A track sprocket drives its belt by two rows of lugs near the middle. Outside the lugs the belt needs a surface to run on, at each side of the sprocket; this part provides it.

- Sprocket end face: 56 mm from the belt's middle, 160 mm outside and 82 mm bore, with nine M8 threads, 17 mm deep, on a 132 mm circle.
- The belt's inner face runs at 80 mm radius; its edge is 75 mm from the middle.
- Between its teeth, the sprocket itself bears the belt only on a middle rib, 30 mm wide.
- A bearing housing of 58 mm diameter reaches in through the centre on one side. On the other, tools must reach a 78 mm flange.
- Nothing may stand out beyond the outer face.
- Belt pull: 1,400 N at the peak, across 150 mm of width.
- Wet grit is normal.
- Quantity: 400 a year.

Between the teeth the belt rests only on the rib and on the flats of the two rings, 30 + 2 × 15 = 60 mm of its width. Even there it presses lightly: 1,400 / (80 × 60) = 0.29 MPa. Aluminium 6061-T6 carries that and keeps the wheel light.

The ring is 160 mm outside, to continue the sprocket's running surface, and 82 mm inside. That bore clears the housing by 12 mm all round and lets the 78 mm flange through. With so large a hole, thick tube wastes less than a solid disc. It is turned in two chuckings.

A thickness of 17 mm brings the outer face to 73 mm, 2 mm inside the belt's edge. All four edges have 1 mm chamfers, so that none cuts the rubber.

Nine 8.5 mm holes are countersunk to 18 mm, which sinks the M8 heads flush. The countersinks stop 5 mm short of the rim and leave 12 mm of metal under the heads.

CAD program (OpenSCAD, mm):

```openscad
// Sprocket ring. z = 0 is the face on the sprocket, 56 mm from the belt's middle; z points outward, to the countersunk face.

$fn = 96;

SPROCKET_D = 160;
TOOTH_COUNT = 9;
TOOTH_CIRCLE = 66;
RING_BORE = 82;
RING_T = 17;

CHAMFER = 1;
HOLE_R = 4.25;
COUNTERSINK_R = 9;
eps = 0.01;

// The ring, turned from its half section, with all four corners chamfered.
module ring() {
    inner = RING_BORE / 2;
    outer = SPROCKET_D / 2;
    rotate_extrude($fn = 360)
        polygon([
            [inner + CHAMFER, 0],
            [outer - CHAMFER, 0],
            [outer, CHAMFER],
            [outer, RING_T - CHAMFER],
            [outer - CHAMFER, RING_T],
            [inner + CHAMFER, RING_T],
            [inner, RING_T - CHAMFER],
            [inner, CHAMFER]
        ]);
}

// A through hole with a 90 degree countersink in the outward face.
module countersunk_hole() {
    rotate_extrude()
        polygon([
            [0, -eps],
            [HOLE_R, -eps],
            [HOLE_R, RING_T - (COUNTERSINK_R - HOLE_R)],
            [COUNTERSINK_R + eps, RING_T + eps],
            [0, RING_T + eps]
        ]);
}

difference() {
    ring();
    for (k = [0 : TOOTH_COUNT - 1])
        rotate([0, 0, k * 360 / TOOTH_COUNT])
            translate([TOOTH_CIRCLE, 0, 0])
                countersunk_hole();
}
```
